Two upright walls, 564 mm apart inside, form the hull of a tracked carrier; design one, x forward, z up from the ground. The deck lies on it at z 602, from x 928 back to x −316; the floor's underside is at z 152, rises from x −95 to z 300 at x −275, and turns up at x 1452 to z 550. Cross tubes of 100 × 80 mm pass through at x 300, 960 and 1320, z 200. M6 screws hold a cowl (x 985 and 1150, z 537) and a shelf (x 1025 and 1205, z 515). A 35 mm pin at x 1030, z 335 brings 22 kN through a ring welded outside. Five hoses with nuts up to 32 mm leave at x −141 to −89, z 376 to 466, coming from ahead; two 14 mm hoses at x 1048 and 1140, z 436 swing about 30 mm. It meets mud and stumps; 240 a year.

The wall ties floor, deck and cross tubes together and takes knocks from stumps, so it is 8 mm S355. It stays flat: one laser cut gives the outline and every opening, and only the four M6 holes are tapped afterwards.

The lower edge stands at z 145, 7 mm below the floor, which leaves a ledge for a weld from beneath. At the rear it slopes up with the floor. The top steps down from 602 to 550 mm at x 935, just past the deck's end, where the cowl takes over.

The tubes slide through their openings and are welded round. A tube from the mill may be 0.8 mm over its nominal size in width and in height, and its corners, nominally of 12 mm radius, may be as sharp as 9.6 mm. An opening only 0.3 mm over the nominal size would be 0.5 mm too small for it, so the openings measure 102 × 82 mm, with corners of 9 mm radius, and leave even that tube 0.6 mm a side. The pin's hole is 37 mm: the pin bears in the welded ring, not on this edge. The rear hose window, 146 × 130 mm, reaches further forward than the ports because the hoses sweep in from ahead. The lift hoses share one tapered slot, wider at the front.

The part in FreeCAD (millimetres):

```python
"""Tub side."""

import FreeCAD as App
import Part
from FreeCAD import Vector
from math import acos, atan2, cos, degrees, dist, radians, sin, tan

tube_play = 2  # of a cross tube, which may be 0.8 over size, in the opening that it is welded into
tub_t = 8
tub_x = (-316, 1452)
tub_bottom = 145
nose_x = 935
nose_top = 550
cross_x, cross_z, cross_section = (300, 960, 1320), 200, (100, 80, 6)
deck_z = 610
deck_t = 8
travel_hole = (-92, 420)
travel_hole_size = (146, 130)
lift_hole = [(1050, 442, 26), (1162, 432, 38)]  # the hoses sweep it as the cylinder swings
cowl_screws_x = (985, 1150)
cowl_screw_z = 537
pin_d = 35
lift_foot_at = (1030, 335)
shelf_z = 580
shelf_screws_x = (1025, 1205)


def at(x, z):
    """A point on the side's face at low y."""
    return Vector(x, -tub_t / 2, z)


def polar(r, angle, about=(0, 0)):
    return at(about[0] + r * cos(radians(angle)), about[1] + r * sin(radians(angle)))


def heading(a, b):
    return degrees(atan2(b[1] - a[1], b[0] - a[0]))


def closed(runs):
    """A wire of arcs (start, middle, end) and corners (point,), joined by straight lines."""
    edges = []
    for run, following in zip(runs, runs[1:] + runs[:1]):
        if len(run) == 3:
            edges.append(Part.Arc(*run).toShape())
        if (run[-1] - following[0]).Length > 1e-6:
            edges.append(Part.LineSegment(run[-1], following[0]).toShape())
    return Part.Wire(edges)


def fill(wire):
    """A plate of the side's thickness."""
    return Part.Face(wire).extrude(Vector(0, tub_t, 0))


def outline(corners):
    """A polygon of corners (x, z) or (x, z, radius)."""
    runs = []
    for k, corner in enumerate(corners):
        here = at(*corner[:2])
        if len(corner) < 3:
            runs.append((here,))
            continue
        back, on = ((at(*corners[(k + step) % len(corners)][:2]) - here).normalize() for step in (-1, 1))
        half, r = back.getAngle(on) / 2, corner[2]
        runs.append((here + back * (r / tan(half)), here + (back + on).normalize() * (r / sin(half) - r), here + on * (r / tan(half))))
    return fill(closed(runs))


def lobes(wheels):
    """A band drawn anticlockwise round circles (x, z, r)."""
    normals = [heading(a, b) - degrees(acos((a[2] - b[2]) / dist(a[:2], b[:2]))) for a, b in zip(wheels, wheels[1:] + wheels[:1])]
    runs = []
    for k, (x, z, r) in enumerate(wheels):
        start, sweep = normals[k - 1], (normals[k] - normals[k - 1]) % 360
        runs.append(tuple(polar(r, start + sweep * part, (x, z)) for part in (0, 0.5, 1)))
    return fill(closed(runs))


def holes(places, d):
    return [Part.makeCylinder(d / 2, tub_t, at(x, z), Vector(0, 1, 0)) for x, z in places]


def windows(places, width, height, r):
    w, h = width / 2, height / 2
    return [outline([(x - w, z - h, r), (x + w, z - h, r), (x + w, z + h, r), (x - w, z + h, r)]) for x, z in places]


shelf_screw_z = shelf_z - 65


def cross_tube_holes(places):
    """Their corners clear a tube's sharpest, of 1.6 times its wall."""
    return windows([(x, cross_z) for x in places], cross_section[0] + tube_play, cross_section[1] + tube_play, 1.5 * cross_section[2])


def make_tub_side():
    (rear, front), top = tub_x, deck_z - deck_t
    side = outline([(rear, 295, 20), (-100, tub_bottom, 20), (front, tub_bottom), (front, nose_top), (nose_x, nose_top, 10), (nose_x, top), (rear, top)])
    openings = cross_tube_holes(cross_x)
    openings += holes([lift_foot_at], pin_d + 2)
    openings += windows([travel_hole], *travel_hole_size, 25)
    openings.append(lobes(lift_hole))
    openings += holes([(x, cowl_screw_z) for x in cowl_screws_x] + [(x, shelf_screw_z) for x in shelf_screws_x], 6)
    return side.cut(openings)


result = make_tub_side()
Part.show(result)
```
